Floor of a waterproof servo's gearbox; motor, sensor and board hang below it. Yearly need: 50,000. Origin: centre of its lower joint face.

- Case pieces meet it at z = 0 and 2.5: 40 x 20.3 outside, openings 37.4 x 17.7 with 5.3 mm cut corners. In the lower one, the motor's cradle joins both long sides at x = -9.95, 5.4 wide there and flush with z = 0. Seals: 0.7 cord below, 0.85 x 1.15 oval above. Screws: 2 mm, at (±17.7, ±7.85).
- x = 9.85: bush 7 x 3 from z = -2.1, on a 0.5 washer; 60 N sideways. Sensor face at -3.5, collar 4 x 0.6, 1.4 x 4 screws at y = ±6.4.
- x = -0.95: 2 mm pin from -1.4; 30 N. Gear 15.4 across, its 5.4 hub at 0.95.
- x = -9.95: motor 14 across, its face at 0, nose 4.5 x 0.8, M1.6 screws at y = ±5, pinion 3.84 across up to 2.6. Above it, a 2 mm pin from 3.7 carries a hollow gear: 8 mm bore, ceiling at 5.8.
- Board top at -10.3, 0.8 thick; 1.2 holes at (1, ±6), rests at (13.4, ±4.9). A foam pad under it presses it up.

One stiff piece should hold every axis, so the deck is a single moulding in PA6-GF30. All seats open straight up or down, and the mould needs no slides.

The hard spot is the gear above the motor pinion. A bridge 6.4 mm across covers the pinion, with a 1.3 mm roof and a boss for the upper pin. It is open toward the first gear, and the mould's core rises under it from below. The first gear can't drop in past the bridge, so its pocket is 1.5 mm longer toward the output. The gear slides back into a 0.2 mm deep nest that centres it until its pin is in.

Pin seats are 1.98 mm and blind; the bush seat is 6.96. Lips 1.3 mm high pilot both joints, with grooves 0.53 and 0.87 deep that squeeze the seals 24%. Eight ribs on the upper lip take up its play. The foam holds the board against hanging posts, and two end in pegs for its holes.

CAD program (CadQuery, mm):

```python
"""Gear deck, drawn at its height in the case: its lower joint face, the brief's z = 0, lies at z = 13.5 here."""

import math
import cadquery as cq

CASE_L, CASE_W, CORNER_R = 40, 20.3, 1.2
DECK_Z = 13.5
TOP_Z = 16
DRAFT = 0.75
WALL = 1.3
ROOM_L, ROOM_W = CASE_L - 2 * WALL, CASE_W - 2 * WALL
ROOM_CUT, ROOM_R = 5.3, 1.6  # the room's corners pass inside the screws
LIP_H, LIP_T, LIP_PLAY, LEAD_IN = 1.3, 0.8, 0.1, 0.3  # a lip pilots each joint over 1 mm of straight wall
LIP_RIBS, LIP_RIB_W = (-10, 0, 10), 1  # ribs take up the play between the two halves of the gearbox
GLAND_OUT = 0.75
GLAND_H = 0.53
TOP_GLAND_H = 0.87
TOP_LIP_PLAY = 0.3
SCREW_X, SCREW_Y = CASE_L / 2 - 2.3, CASE_W / 2 - 2.3
SCREWS = [(i * SCREW_X, j * SCREW_Y) for i in (1, -1) for j in (1, -1)]
SCREW_CLEAR = 2.2


class Gear:
    def __init__(self, module, teeth, shift):
        self.module, self.teeth, self.shift = module, teeth, shift

    @property
    def tip_d(self):
        return self.module * (self.teeth + 2 + 2 * self.shift)


def centres(a, b):
    return a.module * (a.teeth + b.teeth) / 2


MOTOR_PINION, FIRST_WHEEL = Gear(0.3, 10, 0.4), Gear(0.3, 50, -0.4)
THIRD_PINION, OUTPUT_WHEEL = Gear(0.4, 13, 0.3), Gear(0.4, 41, -0.3)
OUTPUT_X = (CASE_L - CASE_W) / 2
MIDDLE_X = OUTPUT_X - centres(THIRD_PINION, OUTPUT_WHEEL)
MOTOR_X = MIDDLE_X - centres(MOTOR_PINION, FIRST_WHEEL)
PIN_SEAT = 1.98
PIN_BOSS_D = 3.8
MIDDLE_PIN_Z = 12.1
HAT_PIN_Z = 17.2
EDGE = 0.15
END_PLAY = 0.05
GEAR_GAP = 0.5  # between tiers that overlap; 0.25 is left with every float taken up
DECK_FLOOR_Z, NEST_DEPTH, FIRST_SLIDE = DECK_Z + 1.1, 0.2, 1.5  # gear 1 slides into a nest, which centres it until its pin is in
FIRST_SPIGOT_H = 1.4
FIRST_HUB_D = 5.4
SECOND_WHEEL_H = 1.2
SECOND_SPIGOT_H = 1.75
OUTPUT_WHEEL_H = 3
FIRST_Z = DECK_FLOOR_Z - NEST_DEPTH + END_PLAY
HAT_Z = FIRST_Z + FIRST_SPIGOT_H + GEAR_GAP
THIRD_Z = HAT_Z + SECOND_WHEEL_H + GEAR_GAP
THIRD_PINION_H = OUTPUT_WHEEL_H + GEAR_GAP
THIRD_WHEEL_Z = THIRD_Z + THIRD_PINION_H
HAT_H = THIRD_WHEEL_Z - GEAR_GAP - HAT_Z
SECOND_Z = HAT_Z + HAT_H - SECOND_SPIGOT_H
BRIDGE_D, BRIDGE_W, BRIDGE_FACE, BRIDGE_Z, BRIDGE_ROOM_Z = 7.2, 6.4, 1, 17.7, 16.4  # carries gear 2 over the motor pinion
BUSH_Z = 11.4
BUSH_D = 7
BUSH_BOSS_D = 9.2
BUSH_SEAT_D = BUSH_D - 0.04
WASHER_T = 0.5
MOTOR_NOSE_D = 4.5
MOTOR_NOSE_H = 0.8
NOSE_SEAT_D = MOTOR_NOSE_D + 0.06
MOTOR_SCREW_D = 1.6
MOTOR_SCREW_Y = 5
CRADLE_GAP = 7.2
POT_Z = 10
POT_EAR_Y = 6.4
POT_EAR_W = 3.4
POT_COLLAR_D = 4
POT_SCREW_D, POT_SCREW_L = 1.4, 4
BOARD_Z = 2.4
BOARD_T = 0.8
PEGS, POSTS = [(1, 6), (1, -6)], [(13.4, 4.9), (13.4, -4.9)]
POST_D = 2
PEG_D = 1.1


def level(z, x=0):
    """A horizontal workplane at height z, with its origin at x."""
    return cq.Workplane("XY", origin=(x, 0, z))


def room_corners(grow=0):
    x, y, cut = ROOM_L / 2 + grow, ROOM_W / 2 + grow, ROOM_CUT + grow * (2 - math.sqrt(2))
    half = [(x, cut - y), (x, y - cut), (x - cut, y), (cut - x, y)]
    return half + [(-u, -v) for u, v in half]


def room_outline(z, grow=0):
    """The eight-sided room that the lips, seals and their grooves follow."""
    corners = room_corners(grow)
    outline = cq.Sketch().polygon(corners + corners[:1]).vertices().fillet(ROOM_R + grow)
    return level(z).placeSketch(outline)


def turned(*points, x=0):
    """A solid turned from an outline of (radius, height) points about the upright axis at x."""
    return cq.Workplane("XZ", origin=(x, 0, 0)).polyline(points).close().revolve(360, (0, 0, 0), (0, 1, 0))


def lip(z, way, play=LIP_PLAY):
    """The pilot of a case joint; it stands up (1) or down (-1) from the face at z."""
    pilot = room_outline(z, -play).extrude(way * LIP_H)
    return pilot.faces(">Z" if way > 0 else "<Z").edges().chamfer(LEAD_IN)


def lip_ribs():
    """Eight narrow ribs on the deck's upper lip, which the top case's wall slides onto without play."""
    height = TOP_Z + LIP_H - DECK_Z
    bars = (
        level(DECK_Z).rect(CASE_L, LIP_RIB_W).extrude(height)
        .union(level(DECK_Z).pushPoints([(x, 0) for x in LIP_RIBS]).rect(LIP_RIB_W, CASE_W).extrude(height))
    )
    return lip(TOP_Z, 1, 0).union(room_outline(TOP_Z).extrude(-TOP_GLAND_H)).intersect(bars)


def gland(z, way, depth=GLAND_H, play=LIP_PLAY):
    """The seal's groove in a face at z that looks up (1) or down (-1)."""
    return room_outline(z, GLAND_OUT).extrude(-way * depth).cut(room_outline(z, -play).extrude(-way * depth))


def pinion_room():
    """The hole in the deck that pilots the motor's nose and runs on under the bridge."""
    nose_r = NOSE_SEAT_D / 2
    return turned((0, DECK_Z), (nose_r + LEAD_IN, DECK_Z), (nose_r, DECK_Z + LEAD_IN), (nose_r, DECK_Z + MOTOR_NOSE_H),
                  (nose_r - 0.13, BRIDGE_ROOM_Z), (0, BRIDGE_ROOM_Z), x=MOTOR_X)


case_outline = cq.Sketch().rect(CASE_L, CASE_W).vertices().fillet(CORNER_R)
deck = level(DECK_Z).placeSketch(case_outline).extrude(TOP_Z - DECK_Z, taper=DRAFT)

# All the rest lies inside the case
for z, way, depth, play in ((TOP_Z, 1, TOP_GLAND_H, TOP_LIP_PLAY), (DECK_Z, -1, GLAND_H, LIP_PLAY)):
    deck = deck.cut(gland(z, way, depth, play)).union(lip(z, way, play))
deck = deck.union(lip_ribs())
deck = deck.cut(
    room_outline(DECK_FLOOR_Z, -TOP_LIP_PLAY - LIP_T).extrude(TOP_Z + LIP_H - DECK_FLOOR_Z, taper=-DRAFT)
)
deck = deck.cut(  # room for gear 1 and its way in
    level(DECK_FLOOR_Z, MIDDLE_X + FIRST_SLIDE / 2)
    .slot2D(FIRST_SLIDE + FIRST_WHEEL.tip_d + 0.5, FIRST_WHEEL.tip_d + 0.5)
    .extrude(TOP_Z + LIP_H - DECK_FLOOR_Z, taper=-DRAFT)
)
deck = deck.cut(room_outline(DECK_Z, -LIP_PLAY - LIP_T).extrude(-LIP_H))
# the lower lip gives way to the motor's cradle
deck = deck.cut(level(DECK_Z, MOTOR_X).rect(CRADLE_GAP, CASE_W).extrude(-LIP_H))
deck = deck.copyWorkplane(level(TOP_Z + LIP_H)).pushPoints(SCREWS).hole(SCREW_CLEAR)
deck = (
    deck.copyWorkplane(level(TOP_Z + LIP_H))
    .pushPoints([(MOTOR_X, MOTOR_SCREW_Y), (MOTOR_X, -MOTOR_SCREW_Y)])
    .hole(MOTOR_SCREW_D + 0.2)
)

# Bridge over the motor pinion, open toward gear 1, with the seat of gear 2's pin
bridge = (
    cq.Sketch()
    .circle(BRIDGE_D / 2)
    .push([(BRIDGE_FACE - BRIDGE_D / 2, 0)])
    .rect(BRIDGE_D, BRIDGE_W, mode="i")
    .reset()
)
deck = deck.union(level(DECK_FLOOR_Z, MOTOR_X).placeSketch(bridge).extrude(BRIDGE_Z - DECK_FLOOR_Z, taper=DRAFT))
deck = deck.union(
    cq.Solid.makeCone(PIN_BOSS_D / 2, PIN_BOSS_D / 2 - 0.05, SECOND_Z - END_PLAY - BRIDGE_ROOM_Z,
                      cq.Vector(MOTOR_X, 0, BRIDGE_ROOM_Z))
)
deck = deck.cut(pinion_room())

# Underneath: bosses for the middle pin, the bush and the sensor's screws, and the board's posts
ears = [(OUTPUT_X, side * POT_EAR_Y) for side in (1, -1)]
for places, d, z in (([(MIDDLE_X, 0)], PIN_BOSS_D - 0.1, MIDDLE_PIN_Z - 0.8), ([(OUTPUT_X, 0)], BUSH_BOSS_D, POT_Z),
                     (PEGS + POSTS, POST_D, BOARD_Z + BOARD_T)):
    deck = deck.union(level(z).pushPoints(places).circle(d / 2).extrude(DECK_Z - z, taper=-DRAFT))
deck = deck.union(
    level(POT_Z, OUTPUT_X)
    .slot2D(2 * POT_EAR_Y + POT_EAR_W, POT_EAR_W, 90)
    .extrude(DECK_Z - POT_Z, taper=-DRAFT)
)
for x, y in PEGS:
    deck = deck.union(cq.Solid.makeCone(PEG_D / 2 - 0.1, PEG_D / 2, BOARD_T + 0.3, cq.Vector(x, y, BOARD_Z - 0.3)))

# Gear 1's nest, and the seats
deck = deck.cut(
    cq.Solid.makeCone(FIRST_HUB_D / 2 + 0.1, FIRST_HUB_D / 2 + 0.1 + NEST_DEPTH, NEST_DEPTH,
                      cq.Vector(MIDDLE_X, 0, DECK_FLOOR_Z - NEST_DEPTH))
)
for x, z, end in ((MIDDLE_X, FIRST_Z - END_PLAY, MIDDLE_PIN_Z), (MOTOR_X, SECOND_Z - END_PLAY, HAT_PIN_Z)):
    deck = deck.copyWorkplane(level(z)).pushPoints([(x, 0)]).cskHole(PIN_SEAT, PIN_SEAT + 2 * EDGE, 90, z - end)
seat_r, collar_r, ledge_z = BUSH_SEAT_D / 2, POT_COLLAR_D / 2 + 0.05, BUSH_Z - WASHER_T
deck = deck.cut(
    turned((0, POT_Z), (collar_r + LEAD_IN, POT_Z), (collar_r, POT_Z + LEAD_IN), (collar_r, ledge_z), (seat_r, ledge_z),
           (seat_r, DECK_FLOOR_Z - LEAD_IN), (seat_r + LEAD_IN, DECK_FLOOR_Z), (0, DECK_FLOOR_Z), x=OUTPUT_X)
)
deck = deck.cut(level(POT_Z).pushPoints(ears).circle(0.41 * POT_SCREW_D).extrude(POT_SCREW_L - 0.2, taper=0.5))

result = deck
```
